- Covers the cutting-height knob on top of a robotic mower. The user takes it off by hand, without tools, and puts it back.
- Datum: flat top of a plinth, at the centre of the opening around it.
- Opening in the trim: 99.2 × 162.2 mm, corner radii 26.6 mm at the rear and 48.6 mm at the front. At the middle of the long sides the trim's underside lies 12.7 mm above the plinth; the trim is 3 mm thick.
- Inside stands a tower, 91 × 154 mm at its foot and 88 mm wide at its top, 45 mm up.
- Knob: 43.5 mm across, 30.5 mm behind the centre, reaching 66 mm up.
- The machine's height limit leaves 119 mm above the plinth.
- Must stay on when the mower is hosed or bumps a wall.
- Sun and rain; visible surface. Yearly: 4,000.

A cap that comes off by hand needs a catch that can be released from outside. Its own long sides do that: squeezed near the middle, they bend inward and free two barbs.

The barbs are 12 mm wide and stand 1.3 mm out of the wall at most, so each side must give 0.9 mm to pass the opening. About 1.4 mm is free before the wall meets the tower. Once home, 0.75 mm of barb lies under the trim. A land above each barb stands 0.4 mm proud and centres the cap in its 0.6 mm gap.

The wall is 2.5 mm of ASA, which bends without cracking and stands sunlight. The cap is 79 mm high at the rear and about 70 mm at the front, and clears the knob. Its sides lean 2.5°, and 1° in the lowest 13 mm, so that it leaves a polished mould, which parts at the barbs. The outside is lacquered.

The lowest 13 mm lean less so that the cap can be put back by hand: 2.5° down to the foot would widen it to 99.14 × 162.14 mm, which leaves 0.03 mm a side in the opening, and the lacquer alone fills that. With 1°, inside and out, the foot measures 98.45 × 161.45 mm and clears the opening by 0.37 mm a side. The barbs start inside the wall at the foot, so that they take none of this play before their slopes meet the trim.

The model, in CadQuery:

```python
"""Motor cap. A land over each barb centres the cap in the trim.

The brief's datum lies at (0, -170.5, 231); z points up and -y forward."""

from math import radians, tan
import cadquery as cq

SKIN = 3  # thickness of the trim
SPINE_CROWN = (-125, 247.5, 1130)  # top of the trim: y and z of the summit, radius
CAP, CAP_CROWN, CAP_WAIST, CAP_FOOT = [(49, -90, 26), (49, -251, 48)], (-80, 310, 1550), 244, 231


def outline(inset, z):
    """The closed outline of the cap at height z, moved inward by inset."""
    (side, back, r_back), (_, front, r_front) = CAP
    x, back, front = side - inset, back - inset, front + inset
    r_back, r_front = r_back - inset, r_front - inset
    return (
        cq.Workplane("XY", origin=(0, 0, z))
        .moveTo(x, front + r_front)
        .lineTo(x, back - r_back)
        .tangentArcPoint((-r_back, r_back))
        .lineTo(r_back - x, back)
        .tangentArcPoint((-r_back, -r_back))
        .lineTo(-x, front + r_front)
        .tangentArcPoint((r_front, -r_front))
        .lineTo(x - r_front, front)
        .tangentArcPoint((r_front, r_front))
        .close()
        .val()
    )


def level(crown, y, drop=0):
    """The height of a crowned top at y."""
    summit_y, summit_z, r = crown
    return summit_z - r + ((r - drop) ** 2 - (y - summit_y) ** 2) ** 0.5


def under(crown, drop=0):
    """All that lies under a crowned top, lowered by drop."""
    summit_y, summit_z, r = crown
    return cq.Workplane("YZ").center(summit_y, summit_z - r).circle(r - drop).extrude(300, both=True)


def cap_inset(z):
    """The sides lean less below the waist, so that the foot passes the trim with play."""
    return (z - CAP_WAIST) * tan(radians(2.5 if z > CAP_WAIST else 1))


def cap_form(inset=0):
    sections = [outline(inset + cap_inset(z), z) for z in (CAP_FOOT - inset, CAP_WAIST, 315)]
    sides = cq.Workplane(obj=cq.Solid.makeLoft(sections, True))
    return sides.intersect(under(CAP_CROWN, inset)).faces(">Z").edges().fillet(4 - inset)


CAP_BARB_Y = -160  # the cap comes off when its sides are squeezed here

catch, side = level(SPINE_CROWN, CAP_BARB_Y - 6, SKIN) - 0.3, CAP[0][0]
barb = (
    cq.Workplane("XZ", origin=(0, CAP_BARB_Y, 0))
    .polyline([(side + out, z) for out, z in ((-1, CAP_FOOT), (0.1, CAP_FOOT), (1.5, CAP_FOOT + 3), (1.35, catch), (0.42, catch),
               (0.38, catch + 2.6), (-1, catch + 2.6))])
    .close()
    .extrude(7, both=True)
    .intersect(
        cq.Workplane("XY", origin=(0, CAP_BARB_Y, CAP_FOOT - 1))
        .rect(120, 12)
        .extrude(250 - (CAP_FOOT - 1), taper=1)
    )
)

cap = cap_form().union(barb).union(barb.mirror("YZ")).cut(cap_form(2.5))

result = cap
```
